An RF coil of 0.5 kg hangs by its two ends, and its middle turns need something beneath them that keeps their pitch and catches them in a knock. The turns are 8 mm copper tube, wound right-handed on a 25 mm mean radius, 10.35 mm apart, so at the bottom they cross the coil's axis 3.8° off square; their undersides lie 29.5 mm above a flat, earthed aluminium floor, 1.5 mm thick, and the coil is lowered in from above. The tube carries 32 A at 13.56 MHz, gets hot and reaches up to 5 kV peak; 300 a year are needed.

Hot tube at 5 kV calls for a plastic with low RF loss that stays stiff when warm, so the comb is PEI. At 300 a year it is milled from plate, 80 x 10 x 35.35 mm.

- **Slots:** seven full ones, 8.3 mm wide, cut at the coil's pitch and slant. The tube has 0.15 mm of play at the sides and below, so the comb guides the turns without forcing them. A cut-down step at each end reaches under the next turn.
- **Depth:** 6 mm, which is past the tube's middle, so a sideways push doesn't lift a turn over a tooth. The open top lets the coil drop in.
- **Teeth:** 2 mm thick. If a knock of 10 g put all 50 N on one tooth, 4.15 mm up, its root would see about 30 MPa.
- **Fixing:** two M3 threads from below, drilled 12 mm deep. They leave 17 mm of solid PEI under the slots.

CAD program (CadQuery, mm):

```python
"""Coil comb. Stands on the floor, keeps the pitch of the coil's middle turns and takes their weight in a knock."""

import math
import cadquery as cq

T = 1.5
PITCH = {3: 0.5, 4: 0.7, 6: 1, 8: 1.25}
TAP_DEPTH = 9.5
DRILL_DEPTH = 12
LOAD = (-68, 35)
CAP_L = 115
STRAP_T = 1
COIL_R = 25
TUBE_D = 8
COIL_TURNS = 11
COIL_EXIT = 75
COIL_RISE = CAP_L + STRAP_T
COIL_PITCH = COIL_RISE / (COIL_TURNS + COIL_EXIT / 360)
COMB_L = 80
COMB_T = 10
COMB_SLOTS = 9
COMB_PLAY = 0.15
COMB_DEPTH = 6
COMB_SLOT_W = TUBE_D + 2 * COMB_PLAY
COMB_H = LOAD[1] - COMB_SLOT_W / 2 + COMB_DEPTH - T
COMB_SLANT = math.degrees(math.atan(COIL_PITCH / (2 * math.pi * COIL_R)))
COMB_SCREWS = [(x, 0) for x in (-30, 30)]


slots = (
    cq.Sketch()
    .rarray(COIL_PITCH, 1, COMB_SLOTS, 1)
    .rect(COMB_SLOT_W, 2 * COMB_T, angle=-COMB_SLANT)
)

comb = (
    cq.Workplane("XY")
    .box(COMB_L, COMB_T, COMB_H, centered=(True, True, False))
    .faces(">Z")
    .workplane(origin=(0, 0, 0))
    .placeSketch(slots)
    .cutBlind(-COMB_DEPTH)
)

# Blind tapped holes, going up from the foot
result = (
    comb.faces("<Z")
    .workplane(origin=(0, 0, 0))
    .pushPoints(COMB_SCREWS)
    .hole(3 - PITCH[3], DRILL_DEPTH)
    .pushPoints(COMB_SCREWS)
    .hole(3, TAP_DEPTH)
)
```
